A servo motor in a robot's forearm drives a wrist joint by toothed belt. This is the pulley on the motor. Datum: the collar on the motor's shaft, z toward the shaft's end.

- Shaft: Ø19, 42 mm long from the collar, with a 6 × 6 key and an M6 thread in its end. A 24 mm washer, 3 mm thick, goes under the screw.
- Belt: HTD 8M, 20 mm wide, running from z = 28.5 to 48.5.
- The driven pulley has 33 teeth, and a rim that guides the belt on the side away from the motor.
- Reduction wanted: 1.5 to 1.
- Motor torque 28.6 N m at peak, reversing; up to 6,000 rpm.
- A cover closes the space at z = 68.
- Dry and clean. Two per robot, 400 a year.

The reduction gives 33 / 1.5 = 22 teeth, which is also the usual smallest pulley for 8M belts. At peak the belt pulls 28.6 / 0.028 = 1,020 N.

C45 bar, turned, suits this number; the grooves are then milled and the keyway broached. Steel keeps the key's flanks sound under reversing torque.

The toothed face is 54.6 mm across and 24 mm wide, from z = 28 to 52. A Ø64 rim on the motor's side holds the belt from there, since the other pulley guards the far side. One rim each means the belt slips on without bending over an edge.

The rim is a separate ring, Ø64 × 3 mm with a Ø36 bore. In one piece with the teeth, it would stop a Ø50 disc cutter with 18 of the 24 mm still short of full depth. So the hub runs on at Ø36 to z = 28, 5.8 mm below the bottoms of the grooves, and these are milled right through. The ring, also of C45, is then pressed on lightly against the teeth and staked. It is a second piece, turned to the sizes above with its edges broken by 0.5 mm, and the program builds the pulley without it.

A Ø36 hub reaches back to the collar. The bore is Ø19 up to z = 43, 1 mm past the shaft's end, so the washer clamps the pulley. A Ø30 recess hides washer and screw head within the length of 52 mm, clear of the cover.

The part in build123d (millimetres):

```python
"""Motor pulley, without its rim. The shaft's collar, the brief's z = 0, lies at z = 130 here."""

import math
from collections import namedtuple
from build123d import *

def polar(radius, angle, centre=(0, 0)):
    return centre[0] + radius * math.cos(math.radians(angle)), centre[1] + radius * math.sin(math.radians(angle))


def circle_of(radius, count, first=0, centre=(0, 0)):
    return [polar(radius, first + 360 * k / count, centre) for k in range(count)]


def point(axis, height, spot=(0, 0)):
    u, v = spot
    return {"x": (height, u, v), "y": (u, height, v), "z": (u, v, height)}[axis]


def across(axis, height):
    return {"x": Plane.YZ.offset(height), "y": Plane.XZ.offset(-height), "z": Plane.XY.offset(height)}[axis]


def outline(*corners):
    """A polygon; a third number rounds that corner."""
    area = sum(a[0] * b[1] - a[1] * b[0] for a, b in zip(corners, corners[1:] + corners[:1]))
    with BuildSketch() as sketch:
        Polygon(*[c[:2] for c in corners[:: 1 if area > 0 else -1]], align=None)
        for u, v, radius in [c for c in corners if len(c) > 2 and c[2]]:
            fillet(sketch.vertices().sort_by_distance((u, v, 0))[0], radius)
    return sketch.sketch


def pads(width, height, *spots, radius=0, angle=0):
    with BuildSketch() as sketch:
        with Locations(*(spots or [(0, 0)])):
            RectangleRounded(width, height, radius, angle) if radius else Rectangle(width, height, angle)
    return sketch.sketch


def prism(sketch, axis, start, end, mode=Mode.ADD):
    return extrude(across(axis, start) * sketch, abs(end - start), dir=point(axis, 1 if end > start else -1), mode=mode)


def turned(profile, axis="z", centre=(0, 0), mode=Mode.ADD):
    """Revolves a profile of (radius, height) corners; its seam lies at the back, or underneath."""
    out, way = Vector((0, 1, 0) if axis == "z" else (0, 0, -1)), Vector(point(axis, 1))
    origin = point(axis, 0, centre)
    return revolve(Plane(origin, x_dir=out, z_dir=out.cross(way)) * outline(*profile), Axis(origin, way), mode=mode)


Key = namedtuple("Key", "shaft width height sunk hub")
KEY19 = Key(19, 6, 6, 3.5, 2.8)


def hub_keyway(key, start, end):
    reach = key.shaft / 2 + key.hub
    prism(pads(reach, key.width, (reach / 2, 0)), "z", start, end, Mode.SUBTRACT)


Frame = namedtuple("Frame", "side flange spigot screw spots ring key collar shaft key_length thread")
SMALL = Frame(100, 12, 95, 8, circle_of(57.5, 4, 45), 95, KEY19, (24, 8), 50, 32, 6)
BELT_PITCH = 8
BELT_LINE = 0.69
BELT_Y = 158.5
DRIVER_TEETH, DRIVEN_TEETH = 22, 33


def pulley_radius(teeth):
    return round(teeth * BELT_PITCH / (2 * math.pi) - BELT_LINE, 2)


WALL_Y = 122


def of_revolution(outside, inside=()):
    turned([*outside, *(inside[::-1] if inside else [(0, outside[-1][1]), (0, outside[0][1])])])


def chamfered(steps, edge=0.5, bore=False):
    """Corners of a row of (diameter, from, to) steps, with every outer edge broken."""
    way, corners = -1 if bore else 1, []
    for k, (d, start, end) in enumerate(steps):
        for z, other, sign in ((start, steps[k - 1] if k else None, 1), (end, steps[k + 1] if k + 1 < len(steps) else None, -1)):
            sharp = other is None or way * (d - other[0]) > 2 * edge
            corners += [(d / 2 - way * edge, z), (d / 2, z + sign * edge)][::sign] if sharp else [(d / 2, z)]
    return corners


PULLEY_END = 182
DRIVER_WASHER = WALL_Y + SMALL.shaft + 1
DRIVER_FACE = (BELT_Y - 0.5, PULLEY_END)
DRIVER_HUB = WALL_Y + SMALL.collar[1]
# The rim is a ring of its own, 64 x 3 with a bore of 36, pressed on the hub against the teeth and staked once the grooves are milled.
DRIVER_PROFILE = (chamfered([(36, DRIVER_HUB, DRIVER_FACE[0]), (2 * pulley_radius(DRIVER_TEETH), *DRIVER_FACE)]),
                  chamfered([(KEY19.shaft, DRIVER_HUB, DRIVER_WASHER), (30, DRIVER_WASHER, PULLEY_END)], bore=True))
Groove = namedtuple("Groove", "deep root flare tip")
GROOVES = {DRIVER_TEETH: Groove(3.54, 2.675, 11.3, 0.874), DRIVEN_TEETH: Groove(3.6, 2.63, 7, 1.02)}


def groove_side(teeth, inset=0):
    """Half a groove on the +x axis, drawn in by the inset: its bottom, both ends of its flank, and where its tip runs into the rim."""
    (deep, root, flare, tip), rim = GROOVES[teeth], pulley_radius(teeth)
    centre, along, out = Vector(rim - deep + root, 0), Vector(polar(1, flare)), Vector(polar(1, flare + 90))
    foot = centre + out * (root + tip)
    corner = foot + along * (math.sqrt((rim - tip) ** 2 - foot.dot(out) ** 2) - foot.dot(along))
    return centre - Vector(root - inset, 0), centre + out * (root - inset), corner - out * (tip + inset), corner + corner.normalized() * (tip + inset)


def belt_grooves(teeth):
    bottom, low, high, land = groove_side(teeth)
    with BuildSketch() as groove:
        with BuildLine():
            side = [RadiusArc(bottom, low, GROOVES[teeth].root), Line(low, high), RadiusArc(high, land, -GROOVES[teeth].tip), Polyline(land, land * 1.05, (1.05 * land.X, 0))]
            mirror(side, Plane.XZ)
        make_face()
    with BuildSketch() as grooves:
        with PolarLocations(0, teeth):
            add(groove.sketch)
    return grooves.sketch


with BuildPart() as pulley:
    of_revolution(*DRIVER_PROFILE)
    prism(belt_grooves(DRIVER_TEETH), "z", *DRIVER_FACE, Mode.SUBTRACT)
    hub_keyway(KEY19, DRIVER_HUB, DRIVER_WASHER)

result = pulley.part
```
